A crop-spraying drone of 39 kg stands on two leg pieces, and this is the right one. With the frame's centre on the floor as datum, it is welded into two flanges with 20.2 mm holes under the frame plate, at x = 161 mm, y = -221 and 151 mm, 484 mm up. Foam sleeves of 20 mm bore and 36 mm outside go over its feet and rest on the floor. Crossbars and a tank rail are later cut to fit it and welded on. The machine's mass lies about 450 mm up and must not tip on a 20° slope. A hard landing puts 290 N upward on each foot. It works in wet soil and fertiliser, 300 a year.

To stay up on a 20° slope with its mass 450 mm high, the machine needs feet at least 164 mm from the middle. I put the skid at 246 mm, which gives about 29° sideways; to the rear it is about 22°.

Two legs and the skid are one 20 x 1.5 mm tube, about 1.5 m long, with four bends of 50 mm radius, so one die on the bender does them all, each to its own angle. There are no joints at the feet, where soil and fertiliser sit.

The tube leaves each flange straight down, which keeps the weld square. From 440 mm height the legs splay 85 mm outward, and 136 mm forward or 95 mm back. The skid's axis runs 18 mm above the floor, half the sleeve's diameter.

The front foot is 160 mm from its flange in plan: 290 N × 160 mm / 375 mm³ = 124 MPa. 6061 bends well in the T4 temper, and ageing after welding brings it to T6, though the welds stay somewhat weaker.

CAD program (build123d, mm):

```python
"""Right leg hoop."""

import math
from build123d import *

ARM_Z = 510  # arm axes above the floor
ROTOR_CIRCLE = 1640
OUTER_ARM = 400  # from the hinge's joint face to the rotor shaft
FRONT_HEADING, REAR_HEADING = 63, 66  # of the arms, from +x
HEADINGS = [-FRONT_HEADING, 0, REAR_HEADING, 180 - REAR_HEADING, 180, 180 + FRONT_HEADING]
CLAMP_GAP = 0.5
PLATE_T = 2
CLAMP_BAR = 24
CLAMP_H = CLAMP_BAR + CLAMP_GAP / 2
LOWER_Z = ARM_Z - CLAMP_H - PLATE_T
LEG_X = 161  # the legs are bolted up into the outer front and rear clamps
LEG_D, LEG_WALL, LEG_BEND, LEG_KNEE_Z, SKID_X, LEG_SPLAY = 20, 1.5, 50, 440, 246, (136, 95)  # front and rear
SLEEVE_D = 36


def cos(degrees):
    return math.cos(math.radians(degrees))


def sin(degrees):
    return math.sin(math.radians(degrees))


MOTORS = [Pos(ROTOR_CIRCLE / 2 * cos(60 * k - 60), ROTOR_CIRCLE / 2 * sin(60 * k - 60), ARM_Z) * Rot(Z=a) for k, a in enumerate(HEADINGS)]
HINGES = [m * Pos(-OUTER_ARM) for m in MOTORS]
FRONT_LEG, REAR_LEG = [(HINGES[k].position.X - LEG_X) / cos(HEADINGS[k]) for k in (0, 2)]
CLAMP_STATIONS = [(FRONT_LEG, 194), (237, 276), (REAR_LEG, 254)]  # inward from the hinge: front, side, rear
CLAMPS = [h * Pos(-s) for h, pair in zip(HINGES, CLAMP_STATIONS + CLAMP_STATIONS[::-1]) for s in pair]
LEG_CLAMPS = [0, 4, 6, 10]
FRONT, REAR = 0, 1
KNEES = [Vector(LEG_X, CLAMPS[k].position.Y, LEG_KNEE_Z) for k in LEG_CLAMPS[:2]]
HEELS = [Vector(SKID_X, knee.Y + s * splay, SLEEVE_D / 2) for knee, splay, s in zip(KNEES, LEG_SPLAY, (-1, 1))]
HOOP = [Vector(LEG_X, KNEES[FRONT].Y, LOWER_Z - 1), KNEES[FRONT], *HEELS, KNEES[REAR], Vector(LEG_X, KNEES[REAR].Y, LOWER_Z - 1)]  # the right one
points = HOOP
radius = LEG_BEND
d = LEG_D
wall = LEG_WALL

with BuildPart() as tube:
    with BuildLine() as path:
        FilletPolyline(*points, radius=radius)
    with BuildSketch(Plane(points[0], z_dir=Vector(points[1]) - Vector(points[0]))):
        Circle(d / 2)
        Circle(d / 2 - wall, mode=Mode.SUBTRACT)
    sweep(path=path.wire())

result = tube.part
```
